A garden robot keeps its electronics in a plastic tub with a screwed lid. This part closes the joint between them against a strong hose jet (IP66).

- Groove: it follows a rounded rectangle of 298 x 548 mm, with two corners of R40 at one short side and two of R60 at the other. Its floor runs from 0.5 mm inside that line to 4.5 mm outside it. It is 4 mm deep, and its walls open by 1°.
- Lid: a flat 3 mm plastic flange that comes to rest on both groove walls.
- Closing force: 14 thread-forming screws outside the groove; each holds 116 mm of it on average and 143 mm at most. The seal may use no more than 250 N of each.
- The lid is opened for repairs and must seal again with the same part.
- Outdoor use, summer heat and frost.
- 60,000 a year.

The lid stops on the groove's walls, so the gap is always 4 mm and the seal's own height sets the squeeze. I make it 5 mm high, which gives 20%.

The section has a foot 3.6 mm wide and 2.5 mm high, then flanks that lean 25° to a crest about 1.3 mm wide. A plain 3.6 mm bar would push back over its full width and bow the lid between screws. The narrow crest should need about 1.7 N per mm, still to be tested. Over 1,620 mm of seal that is 2.75 kN, or about 200 N a screw on average and 240 N at the widest spacing.

Silicone changes shape but hardly gives in volume, so the groove must not be full. The section is 15 mm² in a groove of 20 mm², with 0.7 mm free on each side of the foot.

It is pressed as one closed loop in soft silicone, which stays springy in frost and has no joint to leak. The mould parts at half height.

The model, in OpenSCAD:

```openscad
// Main seal. Silicone of 40 Shore A with a narrow crest, which the lid presses down by a fifth with about 1.7 N a mm.
//
// It is drawn unpressed, with its foot on the groove's floor at z = 160 (RIM_Z). SEAL_H is the groove's depth, to which the lid presses it.

$fn = 360;
eps = 0.01;

TUB_PLAN = [[-149, -128, 40], [149, -128, 40], [149, 420, 60], [-149, 420, 60]];
RIM_Z = 160;
SEAL_H = 4;
LID_Z = RIM_Z + SEAL_H;

shoulder = RIM_Z + 2.5;
crest = LID_Z + 1;
draft = 25;
outside = 3.8;
inside = 0.2;

// A rectangle through corners [x, y, radius], grown all round by grow at z0 and drawn to z1;
// it narrows on its way by draft degrees, and widens if they are negative.
module prism(corners, z0, z1, draft = 0, grow = 0) {
    middle = (corners[0] + corners[2]) / 2;
    hull()
        for (c = corners)
            translate([c[0] - sign(c[0] - middle[0]) * c[2],
                       c[1] - sign(c[1] - middle[1]) * c[2],
                       z0])
                cylinder(h = z1 - z0,
                         r1 = c[2] + grow,
                         r2 = c[2] + grow - (z1 - z0) * tan(draft));
}

difference() {
    hull() {
        prism(TUB_PLAN, RIM_Z, shoulder, 0, outside);
        prism(TUB_PLAN, shoulder, crest, draft, outside);
    }
    prism(TUB_PLAN, RIM_Z - eps, crest + eps, 0, inside);
    prism(TUB_PLAN, shoulder - eps, crest + eps, -draft, inside - eps * tan(draft));
}
```
